A rover's camera looks out through a hole in its foil blanket. A frame outside must hold the foil's cut edge down and guard the lens. Positions are from the lens axis and the foil's outer surface.

- Lens barrel: 14 mm across, standing 0.6 mm out of the foil; its glass is 0.3 mm out.
- Foil hole: 15 mm across.
- View to keep free, from the middle of the glass: 65° to each side, 50° up and down.
- Fastening point: one M2 thread, 10 mm below the axis; it begins 3 mm behind the foil's surface and is 4 mm deep.
- The frame must not turn on its single screw, nor snag hands or foil.
- Sunlight, dust, -40 to +80 °C.
- Six a year.

One screw can't stop a frame from turning, so the lens barrel has to be the second locator. A recess in the back, 14.4 mm across and 0.8 mm deep, fits over it and leaves 0.2 mm in front of the barrel.

The view is wider than it is high, which makes the opening an oval of 14.2 × 10 mm. From the glass to the front face is 3.2 mm, so it frees about 66° to each side and 57° up and down.

The body is a disc 28 mm across and 3.5 mm thick, which covers the foil well beyond its hole all round. The foil's cut edge, 7.5 mm from the axis, limits the eye's width: an eye 18 mm wide would free 70° to each side, but it would reach 9 mm from the axis, so up to 1.5 mm of foil would lie bare and could lift. At 14.2 mm the eye stays inside the recess, and the disc holds the whole edge down. If the disc sits 0.2 mm off centre, which is all the play the recess has round the barrel, the narrower side still frees 65°. The disc's front edge is rounded by 3 mm and the screw is countersunk, so little can snag; where the edge curves away, the screw's head stands 0.3 mm proud. The dome is turned from aluminium 6061-T6; eye, recess and screw hole are milled, and the piece is anodised grey.

The part in CadQuery (millimetres):

```python
"""Camera bezel."""

import math
import cadquery as cq

CLEAR = {2: 2.4, 2.5: 2.9, 3: 3.4, 4: 4.5}
SINK = {2: 4.5}
BEZEL_D, BEZEL_T, BEZEL_EDGE, EYE_W, EYE_H, BEZEL_SCREW, BEZEL_RECESS = 28, 3.5, 3, 14.2, 10, 10, 0.8
LENS_D = 14


def polar(radius, angle, z=0):
    return cq.Vector(radius * math.cos(math.radians(angle)), radius * math.sin(math.radians(angle)), z)


def bezel_eye():
    """An oval of four arcs, narrower than the foil's hole, so that the disc holds the cut edge."""
    x, y, _ = (polar(0.42 * EYE_H, 60) + cq.Vector(EYE_W / 2 - 0.42 * EYE_H, 0, 0)).toTuple()  # the arcs meet without a crease
    return (
        cq.Workplane("XY")
        .moveTo(x, y)
        .threePointArc((0, EYE_H / 2), (-x, y))
        .threePointArc((-EYE_W / 2, 0), (-x, -y))
        .threePointArc((0, -EYE_H / 2), (x, -y))
        .threePointArc((EYE_W / 2, 0), (x, y))
        .close()
    )


bezel = (
    cq.Workplane("XY")
    .circle(BEZEL_D / 2)
    .extrude(BEZEL_T)
    .edges(">Z")
    .fillet(BEZEL_EDGE)
    .cut(bezel_eye().extrude(BEZEL_T))
    .cut(cq.Workplane("XY").circle(LENS_D / 2 + 0.2).extrude(BEZEL_RECESS))  # centres on the lens
    .faces(">Z")
    .workplane(origin=(0, 0, 0))
    .pushPoints([(0, -BEZEL_SCREW)])
    .cskHole(CLEAR[2], SINK[2], 90)
)

result = bezel
```
